Oil and gas spurt upward from two flap valves on top of a vacuum pump's block, and this part must turn the spray back into the sump before the gas leaves. Taking the shaft axis and the block's rear stage face as datum (x right, y up, z forward), the valves open at x = 11, z = 25 and 84.5, each 15 mm wide and within 18 mm of the centre line, below the flat tops at y = 50; M4 threads stand ready at x = −39, z = 10 and 40. The gas leaves by an 18 mm hole at (37, 65), 17 mm behind the datum, the casing's walls stand 54 mm either side and its roof at y = 82, the oil is at 70 °C, and 4,000 pumps are built a year.

There is no pressure to hold, only spray to catch, so 1 mm steel sheet is enough. It is laser-cut and bent four times, which needs no stamping tool. Warm oil keeps it from rusting.

A flat foot, 16 mm wide, takes the two screws on the left. The sheet then rises and runs across as a roof whose underside lies 13 mm above the block's top. That leaves the valves free to open and room for a gas stream beneath.

The roof spans from about x = −27 to 31, past both valves, and is 96 mm long, so it covers the two openings at z = 25 and 84.5 with one piece.

On the right, the side toward the gas outlet, a 6 mm lip bends down by 60°. Gas that leaves on this side has to dip under it before it can rise to the outlet, and drops run off its edge. About 7 mm stays open below the lip. The front end is open too, so some gas can pass there without this turn. The rear end can't stay open: the outlet is only 17 mm behind it, its lower 7 mm level with the gap, and spray from the nearer valve could fly straight into it. So the roof's rear edge bends down as a flap, to 2 mm above the block's top. This is the fourth bend, and it is made first, while the sheet is flat. A drop that leaves the nearer valve's edge level with the tops, 17.5 mm ahead, and just clears the flap has risen 2 × 34.5 / 17.5 = 4 mm at the outlet's wall, where the hole begins at 6 mm. One that starts lower climbs more steeply: from 3 mm below the tops it arrives 5 × 34.5 / 17.5 − 3 = 7 mm above them, so a little spray can still slip under the flap into the hole. A strip of the roof carries the flap on behind the lip to the outlet's far edge at x = 46, or spray could slip by at that corner. The lip ends 8 mm short of the rear, which leaves a 1 mm slit between it and the strip. Under the strip, 7 mm stays open between the lip's end and the flap, so some gas can pass there too without the dip.

CAD program (FreeCAD, mm):

```python
"""Baffle.

The origin is under the foot's left edge, halfway along: x = -46, y = 50, z = 48 from the pump's datum.
Here x is to the right, y backward and z up.
"""

import math

import FreeCAD as App
import Part
from FreeCAD import Vector

BAFFLE_FOLD = (1, 1, (16, 10, 58, 6), (90, -90, -60))
BAFFLE_L = 96
BAFFLE_EDGE = 7
BAFFLE_SCREWS = (10, 40)
ROOF_Z = 13  # the roof's underside
FLAP_FOLD = (1, 1, (5, 10), (-90,))  # backward from the roof, then down to z = 2
FLAP_X = (21, 92)  # from beside the roof's left bend to the outlet's far edge
FLAP_Y = BAFFLE_L / 2 - 7  # where the flap's strip joins the roof
LIP_X = 77  # where the lip's bend starts
SLIT = 1  # frees the flap from the left bend and the lip


def along(angle):
    """The direction at an angle from x in the XZ plane."""
    a = math.radians(angle)
    return Vector(math.cos(a), 0, math.sin(a))


def folded(t, r, legs, angles):
    """The section of a bent strip that starts along x, its underside on z = 0."""
    sides = (-t / 2, t / 2)
    start = Vector(0, 0, t / 2)
    heading = 0
    edges = [Part.LineSegment(Vector(0, 0, 0), Vector(0, 0, t)).toShape()]
    for i, leg in enumerate(legs):
        left = along(heading + 90)
        end = start + along(heading) * leg
        for d in sides:
            edges.append(Part.LineSegment(start + left * d, end + left * d).toShape())
        if i < len(angles):
            angle = angles[i]
            radius = math.copysign(r + t / 2, angle)  # negative for a bend to the right
            centre = end + left * radius
            normals = [along(heading + 90 + angle * f) for f in (0, 0.5, 1)]
            for d in sides:
                points = [centre + n * (d - radius) for n in normals]
                edges.append(Part.Arc(*points).toShape())
            start = centre - normals[2] * radius
            heading += angle
    edges.append(Part.LineSegment(end - left * (t / 2), end + left * (t / 2)).toShape())
    return Part.Face(Part.Wire(Part.sortEdges(edges)[0]))


BAFFLE_HOLES = [(BAFFLE_EDGE, BAFFLE_L / 2 - z) for z in BAFFLE_SCREWS]

section = folded(*BAFFLE_FOLD).translated(Vector(0, -BAFFLE_L / 2, 0))
result = section.extrude(Vector(0, BAFFLE_L, 0))

# The flap and its strip take the place of the roof's rear edge
for x, y in ((FLAP_X[0] - SLIT, FLAP_Y), (LIP_X - SLIT, FLAP_Y - SLIT)):
    result = result.cut(Part.makeBox(100, 100, 20, Vector(x, y, 0)))
flap = folded(*FLAP_FOLD)
flap.rotate(Vector(0, 0, 0), Vector(0, 0, 1), 90)  # the strip starts along y
flap = flap.translated(Vector(FLAP_X[0], FLAP_Y, ROOF_Z))
flap = flap.extrude(Vector(FLAP_X[1] - FLAP_X[0], 0, 0))
result = result.fuse(flap).removeSplitter()
for x, y in BAFFLE_HOLES:
    result = result.cut(Part.makeCylinder(2.25, 3, Vector(x, y, -1)))

Part.show(result)
```
